Each driven wheel of an indoor carrier robot needs a tread on its steel hub, which is 136 mm in diameter and 45 mm wide, and whose axle runs 80 mm above the floor. The tread carries up to 1.6 kN at 1.5 m/s, passes on 45 N m at peak, and should grip a clean, dry workshop floor with a friction of about 0.5. With two wheels to a robot, 600 treads are needed a year.

Hub and axle height leave a ring 12 mm thick, from 136 to 160 mm in diameter. I mould it in NBR directly on the blasted and primed hub, so that the bond carries the torque and nothing has to be stretched on or keyed.

That bond has strength to spare. 45 N m at a radius of 68 mm is 660 N. It passes mainly through the part of the bond above the contact with the floor. If that is taken as 30 mm long, 660 N over 30 x 45 mm is 0.5 MPa, and NBR well bonded to steel holds several MPa.

The ring is as wide as the hub at the bond and tapers by 1 mm on each side towards the tread. The rubber can then bulge a little under load before it stands outside the rim. Both edges of the tread are rounded by 3 mm, so that no sharp lip is scrubbed off when the robot turns on the spot. The mould parts at the middle of the tread. Grip and wear are to be tested on the actual floor.

The model, in FreeCAD:

```python
"""Tyre."""

import FreeCAD as App
import Part
from FreeCAD import Vector

WHEEL_D = 160
WHEEL_W = 45
HUB_D = 136


def turned(points):
    """A half section, given as (radius, z), revolved about the z axis."""
    corners = [Vector(r, 0, z) for r, z in points]
    face = Part.Face(Part.makePolygon(corners + corners[:1]))
    return face.revolve(Vector(0, 0, 0), Vector(0, 0, 1), 360)


tyre = turned([(HUB_D / 2, 0), (WHEEL_D / 2, 1), (WHEEL_D / 2, WHEEL_W - 1), (HUB_D / 2, WHEEL_W)])
rims = [e for e in tyre.Edges if isinstance(e.Curve, Part.Circle) and abs(e.Curve.Radius - WHEEL_D / 2) < 1e-6]

result = tyre.makeFillet(3, rims)
Part.show(result)
```
